The front axle of a toy car lies in half-open bearings under the body. We need the piece that closes them from below, 100,000 a year, fitted by a child with a screwdriver.

All sizes are from the axle's middle. The body's underside is flat, 0.7 mm below the axle's centre. The bearings are 5.15 mm bores whose outer faces are 39 mm to each side. In them turn bushes 5 mm thick, which reach inward to 34 mm; the bare hexagon axle, 2.5 mm across its flats, runs between them. Two bosses for 2.2 mm screws end flush with the underside, 7.2 mm ahead and 7 mm to each side. The chassis comes up to 5.8 mm below the axle.

When the car stands, the body carries the load. This piece takes the hanging wheels and axle, about 20 g. With 20 N on one wheel, it also takes about 2 N at the far bearing.

Loads are small, so the piece can be a light trough that spans both bearings. I mould it in ABS with a 1.3 mm floor.

It is 78 mm long, so its ends lie flush with the bearings' outer faces, and 8 to 9 mm wide. Its underside is 5.5 mm below the axle, 0.3 mm clear of the chassis.

The end walls are 2 mm thick and carry the lower part of the 5.15 mm bore, under the bushes. Cross ribs stiffen the trough further in. Everything between is hollow, so the bare axle touches nothing and no section is thick.

Two ears, 1.3 mm thick with 2.4 mm holes, reach forward to the bosses. They lie level with the top face, so the screws pull the trough flat against the body.

Bores, hollows and top face all open upward. One core forms them, without slides.

The part in CadQuery (millimetres):

```python
"""Axle retainer. The black trough that holds the front axle up in the body's bearings.

The axle's middle is at x = 0, y = 0, z = 25, as z counts from the ground. The car's nose points to -x.
"""

import cadquery as cq

FRONT_R = 25
FRONT_FACE = 49.5  # y of the spokes' faces
HUB_END = 8.3
BUSH_D = 5
FLANGE = 1.2
END_PLAY = 1
JOURNAL_D = BUSH_D + 0.15
FRONT_ARM = FRONT_FACE - HUB_END - FLANGE - END_PLAY
DRAFT = 1
CLEAR = 2.4
FAIRING_Z = 24.3
FAIRING_WALL = 1.3
FAIRING_RIB = 30.5
RETAINER_SCREWS = [(-7.2, -7), (-7.2, 7)]
FLOOR = 1.3
CHEEK = (-17, 11, 13.2, 19.2)  # from x, to x, y, top: the chassis's walls, which come up under the trough

half = [(-4.5, 15), (-4, FRONT_ARM), (4, FRONT_ARM), (4.5, 15)]
plan = half + [(x, -y) for x, y in half[::-1]]
bottom = CHEEK[3] + 0.3
depth = FAIRING_Z - bottom
top = cq.Workplane("XY", origin=(0, 0, FAIRING_Z))

retainer = (
    top.polyline(plan).close().extrude(-depth, taper=DRAFT)
    .faces("<Z").edges("not |X").fillet(2)
)

# pockets: a long one in the middle and a short one at each end
middle = top.rect(5.6, 2 * (FAIRING_RIB - 0.2)).extrude(FAIRING_WALL - depth, taper=DRAFT)
end_from, end_to = FAIRING_RIB + 1.4, FRONT_ARM - 2
end_y = (end_from + end_to) / 2
ends = (
    top.pushPoints([(0, -end_y), (0, end_y)])
    .rect(5.4, end_to - end_from)
    .extrude(FAIRING_WALL - depth, taper=DRAFT)
)
journal = (
    cq.Workplane("XZ", origin=(0, 0, FRONT_R))
    .circle(JOURNAL_D / 2)
    .extrude(FRONT_ARM + 1, both=True)
)
retainer = retainer.cut(middle).cut(ends).cut(journal)

# screw tabs, from x = -4 out to 2.8 past the screws
tabs = (
    top.pushPoints([((x - 2.8 - 4) / 2, y) for x, y in RETAINER_SCREWS])
    .rect(-4 - (RETAINER_SCREWS[0][0] - 2.8), 5.6)
    .extrude(-FLOOR)
    .edges("|Z").edges("<X").fillet(2.7)
)
screws = top.pushPoints(RETAINER_SCREWS).circle(CLEAR / 2).extrude(-depth)

result = retainer.union(tabs).cut(screws)
```
